Driven by the motor's brass pinion, this wheel turns the first compound gear of a servo at up to 5,500 rpm. The pinion has 14 teeth, module 0.3, 20 degree pressure angle, profile shift +0.3, cut 0.03 mm thin, on 9 mm centres; its teeth span from 1.05 mm below the wheel's underside to 1.25 mm above it. The wheel is carried by a steel pinion whose round seat is 3.42 mm across and 1 mm long, and passes it 0.025 N m at stall. A fixed wall stands 7.2 mm from the axis, a bearing housing lies 0.35 mm below the underside, and another gear turns 1.6 mm above it. It runs in grease, from -20 to +60 C, and 20,000 are wanted each year.

The centres hold 2 x 9 / 0.3 = 60 teeth, so the wheel has 46. Without a shift its tip radius would be 7.2 mm and touch the wall. The shift of -0.3 that pairs with the pinion brings it to 7.11 mm, which leaves 0.09 mm.

Tooth force is just 3.8 N, so 1 mm of face is enough and matches the seat. The material is 16MnCr5, turned, hobbed and case-hardened for wear at this speed. The teeth are cut 0.03 mm thin so that the mesh runs free.

The bore is 3.4 mm, which makes a 0.02 mm press on the seat. It must hold 0.025 / 0.0017 = 15 N round the joint, so no key is needed. A lead-in on one side starts the seat straight.

The model, in CadQuery:

```python
"""First wheel."""

from math import acos, cos, degrees, pi, radians, sin, tan
import cadquery as cq

LEAD_IN = 0.3
FINE_WHEEL = (0.3, 46, -0.3, 0.03)
PRESSURE_ANGLE = 20
WHEEL_1_B = 1
SMALL_SPIGOT = 3.4


def polar(r, angle):
    return r * cos(radians(angle)), r * sin(radians(angle))


def tip_d(gear):
    module, teeth, shift, _ = gear
    return module * (teeth + 2 + 2 * shift)


def root_d(gear):
    module, teeth, shift, _ = gear
    return module * (teeth - 2.5 + 2 * shift)


def toothed(gear):
    """Outline of involute teeth, one of them on +x."""
    module, teeth, shift, backlash = gear
    alpha, pitch_r = radians(PRESSURE_ANGLE), module * teeth / 2
    base_r, root_r, tip_r = pitch_r * cos(alpha), root_d(gear) / 2, tip_d(gear) / 2
    thick = module * (pi / 2 + 2 * shift * tan(alpha)) - backlash
    start_r = max(base_r, root_r)

    def half(r):
        roll = acos(min(base_r / r, 1))
        return degrees(thick / (2 * pitch_r) + tan(alpha) - alpha - tan(roll) + roll)

    radii = [start_r + (tip_r - start_r) * f for f in (0, 0.15, 0.4, 0.7, 1)]
    outline = cq.Workplane("XY").moveTo(*polar(root_r, -half(start_r)))
    for k in range(teeth):
        mid, pitch = k * 360 / teeth, 360 / teeth
        if root_r < start_r:
            outline = outline.lineTo(*polar(start_r, mid - half(start_r)))
        outline = (
            outline.spline([polar(r, mid - half(r)) for r in radii[1:]], includeCurrent=True)
            .threePointArc(polar(tip_r, mid), polar(tip_r, mid + half(tip_r)))
            .spline([polar(r, mid + half(r)) for r in radii[-2::-1]], includeCurrent=True)
        )
        if root_r < start_r:
            outline = outline.lineTo(*polar(root_r, mid + half(start_r)))
        outline = outline.threePointArc(
            polar(root_r, mid + pitch / 2), polar(root_r, mid + pitch - half(start_r))
        )
    return outline.close()


gear = FINE_WHEEL
face = WHEEL_1_B
seat_d = SMALL_SPIGOT

result = (
    toothed(gear)
    .extrude(face)
    .faces(">Z")
    .workplane(origin=(0, 0, 0))
    .cskHole(seat_d, seat_d + 2 * LEAD_IN, 90)
)
```
